- Carries and insulates the 110 V coil of a relay: 9,000 turns of 0.071 mm enamelled wire, machine wound.
- Datum: coil axis at the core's front shoulder; x rearwards.
- Core: 6 mm high, 6 wide and up to 6.2 with tolerance. Its 9 mm high pole bears on the front face; a steel frame stands at x 16.8. No rattle between them.
- Frame's top leg: underside 14.9 above the axis. Ribs of the base: 17.3 below.
- Live 240 V contacts and their armature work just in front, and the coil must be screened from them.
- Room sideways: 13.5 mm each way at the front, 12.3 at the rear.
- The coil's two ends go down to pins at x 7.1, 8.1 to each side, 19.7 below the axis, and must not pull on the winding.
- 500,000 a year.

Fine wire needs smooth, thin insulation that stands soldering and a warm coil, so this is glass-filled PBT, V-0, moulded with slides for the winding room.

The tube's wall is about 0.9 mm, and its bore tapers from both ends to a middle that still passes a 6.2 mm stack. Between the flanges are 14.2 mm, and 5.6 mm of depth over the flats: 79 mm², for 9,000 x 0.071² = 45 mm² of bare wire, laid in squares. The rest is for enamel and uneven laying.

The front flange is the screen. It is 23.6 mm wide and fills the height between frame and base to within 0.2 mm. The rear one is only 22 mm square. Both thin slightly towards their edges, for draft.

A groove about 0.27 mm deep leads the wire's start from the top of the tube sideways to the front flange's edge, clear of the turns. A post on each side ties off an end. Two pointed pips at the rear, 0.4 mm high, take up the end play: fixing the core crushes them by 0.2. Pips of 0.2 would only touch, since 16.6 mm of bobbin and 0.2 of pip equal the 16.8 between pole and frame, and a bobbin moulded 0.1 mm short would rattle by 0.1. At 0.4 the pips of that short bobbin are still crushed by 0.1.

The part in OpenSCAD (millimetres):

```openscad
// Bobbin. The coil's axis is the x axis, z is up; the core's front shoulder, the brief's datum, is at x -3.8.

$fn = 96;
eps = 0.01;

DRAFT = 0.6;
PLAY = 0.2;  // between pieces that only locate each other
DECK_Z = 30;
RIB_H = 3;
HINGE_X = -6;
HINGE_Z = 67.2;
YOKE_X = 15;
YOKE_T = 2;
CORE_Z = 50.3;
CORE_H = 6;
LEAF_T = 1.5;
LEAVES = 4;
STACK_PLAY = 0.2;  // a side, for four leaves of precision strip, 1.5 +/- 0.04 (EN 10140); the stake spreads them
POLE_L = 2.2;
CORE_W = LEAF_T * LEAVES;
BOBBIN_X = [HINGE_X + POLE_L, YOKE_X - YOKE_T];
FLANGE_T = 1.2;
FLANGE_Y = 11.8;
BOBBIN_FOOT = DECK_Z + RIB_H + PLAY - CORE_Z;
COIL_R = 10;

// posts for the coil's ends, and a groove for its start
TIE_Z = -7;
TIE_L = 1.2;
START_Z = [4.3, 5.5];
START_DEPTH = 0.4;

// Corners on the +u side, then their mirror images.
function both(half) = concat(
    half,
    [for (i = [len(half) - 1 : -1 : 0]) if (half[i][0] != 0) [-half[i][0], half[i][1]]]
);

TUBE = both([
    [0, -CORE_H / 2 - 1.3],
    [CORE_W / 2 + 1.2, -CORE_H / 2 - 1.15],
    [CORE_W / 2 + 1.2, CORE_H / 2 + 1.15],
    [0, CORE_H / 2 + 1.3]
]);
SPOOL_X = [BOBBIN_X[0], BOBBIN_X[1] - PLAY];
COIL_X = [SPOOL_X[0] + FLANGE_T, SPOOL_X[1] - FLANGE_T];

top = HINGE_Z - YOKE_T - PLAY - CORE_Z;
foot = BOBBIN_FOOT;

tie = [
    [FLANGE_Y, TIE_Z - 0.6],
    [FLANGE_Y + TIE_L, TIE_Z - 0.5],
    [FLANGE_Y + TIE_L, TIE_Z + 0.5],
    [FLANGE_Y, TIE_Z + 0.6]
];

pip_h = BOBBIN_X[1] - SPOOL_X[1] + 0.2;

mouth_w = CORE_W + 2 * (STACK_PLAY + 0.1);
mouth_h = CORE_H + 0.5;
middle = (BOBBIN_X[0] + BOBBIN_X[1]) / 2;

// Stands a y-z profile at x, its height along +x.
module along_x(x) {
    translate([x, 0, 0]) rotate([90, 0, 90]) children();
}

module rounded(r) {
    offset(r = r) offset(delta = -r) children();
}

// A cutter that measures size at z 0 and narrows upward by the draft; it starts eps below.
module drafted(size, length) {
    slope = 2 * tan(DRAFT);
    base = [size[0] + eps * slope, size[1] + eps * slope];
    end = [size[0] - length * slope, size[1] - length * slope];
    translate([0, 0, -eps])
        linear_extrude(length + eps, scale = [end[0] / base[0], end[1] / base[1]])
            square(base, center = true);
}

// the flanges reach eps into the coil space, which trims them
module hinge_flange() {
    along_x(BOBBIN_X[0]) linear_extrude(FLANGE_T + eps) {
        translate([0, (foot + top) / 2])
            rounded(1) square([2 * FLANGE_Y, top - foot], center = true);
        rounded(0.3) polygon(both(tie));
    }
}

module yoke_flange() {
    along_x(COIL_X[1] - eps) linear_extrude(FLANGE_T + eps)
        rounded(3) square(2 * (COIL_R + 1), center = true);
}

// the flanges thin toward their edges
module coil_space() {
    translate([0, 0, foot - eps]) linear_extrude(top - foot + 2 * eps)
        polygon([
            [COIL_X[0], 0],
            [COIL_X[0] - 0.15, -14],
            [COIL_X[1] + 0.15, -14],
            [COIL_X[1], 0],
            [COIL_X[1] + 0.15, 14],
            [COIL_X[0] - 0.15, 14]
        ]);
}

// pointed pips take up the end play: they stand 0.2 higher than the gap to the frame, and staking the core crushes them
module pips() {
    for (y = [COIL_R * 0.8, -COIL_R * 0.8])
        translate([0, y, 0]) along_x(SPOOL_X[1])
            rotate_extrude()
                polygon([[0, -eps], [0.6, -eps], [0.6, 0], [0.1, pip_h], [0, pip_h]]);
}

module start_groove() {
    translate([COIL_X[0] + (1 - START_DEPTH) / 2, -FLANGE_Y - 1, (START_Z[0] + START_Z[1]) / 2])
        rotate([-90, 0, 0])
            drafted([1 + START_DEPTH, START_Z[1] - START_Z[0]], FLANGE_Y + 1);
}

// its ends lie just inside the flanges
module tube() {
    along_x(SPOOL_X[0] + eps) linear_extrude(SPOOL_X[1] - SPOOL_X[0] - 2 * eps)
        rounded(1.2) polygon(TUBE);
}

// the core's passage narrows from both mouths to the middle
module mouths() {
    along_x(SPOOL_X[0])
        drafted([mouth_w, mouth_h], middle - SPOOL_X[0] + eps);
    translate([SPOOL_X[1], 0, 0]) rotate([90, 0, -90])
        drafted([mouth_w, mouth_h], SPOOL_X[1] - middle);
}

module bobbin() {
    difference() {
        union() {
            difference() {
                union() {
                    hinge_flange();
                    yoke_flange();
                }
                coil_space();
                start_groove();
            }
            pips();
            tube();
        }
        mouths();
    }
}

bobbin();
```
